Design the bracket that hangs a floating suction pad from the arm of a panel lifter. 1,200 a year.

Datum: the arm's rear face, at the pad's centre; x along the arm, z towards the arm.
- Arm: 50 mm square tube. A 10 mm cross pin lies at z = 25, along y, with a grip of 66.5 mm.
- Pad disc: 176 mm in diameter, its top at z = -16 when extended. It moves 8 mm towards the bracket.
- Six shoulder screws join pad and bracket: shoulder 10 x 16 mm, head 16 mm, at 75 mm radius and 45, 90, 135, 225, 270 and 315 degrees from x. The pad must be able to cock on them.
- A 32 mm spring presses on the bracket's centre from below.
- A hose elbow, 15 mm over its corners, rises from the disc at y = 55.
- Load: 2.2 kN pulling away from the arm. Outdoors.

A plate with two tall ears would be a welded job or a lot of milling. At 1,200 a year a gravity die pays, so I cast it in A356 with 3 degrees of draft on the base. The ears as drawn have only 1.5 degrees; before the die is cut they must get 3 as well, which adds 1 mm to each face at the foot.

The 16 mm shoulders less 8 mm of float leave a base 8 mm thick. Each side carries 1.1 kN from its three screws to the ear, about 27 mm away. That is 30 N m on a 144 x 8 mm section, or 20 MPa. Four small gussets stiffen the feet of the ears.

The ears are milled to 51 mm inside and 66 mm outside. The arm thus has 0.5 mm each side, and the pin's 66.5 mm grip lets its nut tighten without bending them. Each is 7.5 mm thick, so the pin bears with 15 MPa.

The screw holes are 11 mm for 10 mm shoulders, which lets the pad cock without wedging. A 20 mm window clears the elbow.

CAD program (build123d, mm):

```python
"""Pad mount."""

import functools
import math
from build123d import *

TUBE = 50
PAD_PIN_HOLE = 10.5
MOUNT_D, MOUNT_T, MOUNT_HALF, MOUNT_DRAFT, MOUNT_HOLE = 180, 8, 72, 3, 11  # the holes let a pad cock without wedging
EAR_IN, EAR_OUT, EAR_STEP, EAR_R, EAR_STOCK, GUSSET_AT = 25.5, 33, 10, 14, 1.2, 18
PAD_SCREWS = [(75 * math.cos(math.radians(a)), 75 * math.sin(math.radians(a))) for a in (45, 90, 135, 225, 270, 315)]
PAD_PORT = 55
PORT_WINDOW = 20
UP = (Align.CENTER, Align.CENTER, Align.MIN)


def outline(corners, plane=Plane.XY):
    """A closed outline through corners (x, y) or (x, y, radius)."""
    with BuildSketch(plane) as sketch:
        with BuildLine():
            FilletPolyline(*[c[:2] for c in corners], radius=[c[2] if len(c) > 2 else 0 for c in corners], close=True)
        make_face()
    return sketch.sketch


@functools.cache
def mount_casting():
    """The pad mount as it leaves the die, with stock on its ears."""
    lean, top = math.tan(math.radians(MOUNT_DRAFT)), TUBE / 2 + EAR_R
    inner, outer, flare = EAR_IN - EAR_STOCK, EAR_OUT + EAR_STOCK, 0.5 * lean * top
    with BuildPart() as ears:
        extrude(outline([(-62, -1), (62, -1), (58, 9, 8), (0, TUBE / 2 + EAR_R * 1.14, EAR_R), (-58, 9, 8)], Plane.XZ), MOUNT_D / 2, both=True)
        with BuildSketch(Plane.YZ):
            for side in (-1, 1):
                add(outline([(side * y, *rest) for y, *rest in ((inner - flare - 4, -1), (outer + flare + 4, -1), (outer + flare + 4, 0), (outer + flare, 0, 3), (outer, top + 1),
                                                                (inner, top + 1), (inner - flare, 0, 3), (inner - flare - 4, 0))]))
        extrude(amount=MOUNT_D / 2, both=True, mode=Mode.INTERSECT)
    with BuildPart() as casting:
        for z, less in ((-MOUNT_T, 0), (0, MOUNT_T * lean)):
            with BuildSketch(Plane.XY.offset(z)) as base:
                Circle(MOUNT_D / 2 - less)
                Rectangle(2 * (MOUNT_HALF - less), MOUNT_D + 2, mode=Mode.INTERSECT)
                fillet(base.vertices(), 12 - less)
        loft(ruled=True)
        add(ears.part)
        for x, side in ((x, side) for x in (-GUSSET_AT, GUSSET_AT) for side in (-1, 1)):
            for z, width, reach in ((-1, 7, 28), (EAR_STEP - 1, 5, 7)):
                with BuildSketch(Plane.XY.offset(z)):
                    with Locations((x, side * (EAR_OUT - 3 + reach / 2))):
                        Rectangle(width, reach)
            loft(ruled=True)  # a gusset
        fillet([edge for edge in casting.edges() if abs(abs(edge.center().X) - GUSSET_AT) < 5 and EAR_OUT + 0.5 < abs(edge.center().Y) < EAR_OUT + 28 and edge.center().Z < EAR_STEP and edge.is_interior], 1.6)
    return casting.part


with BuildPart() as mount:
    add(mount_casting())
    Box(MOUNT_D, 2 * EAR_IN, TUBE, align=UP, mode=Mode.SUBTRACT)
    with Locations(*[(0, side * (EAR_OUT + 10), EAR_STEP) for side in (-1, 1)]):
        Box(MOUNT_D, 20, TUBE, align=UP, mode=Mode.SUBTRACT)
    with Locations(Plane.XZ.shift_origin((0, 0, TUBE / 2))):
        Hole(PAD_PIN_HOLE / 2)
    with Locations(*PAD_SCREWS):
        Hole(MOUNT_HOLE / 2)
    with Locations((0, PAD_PORT)):
        Hole(PORT_WINDOW / 2)

result = mount.part
```
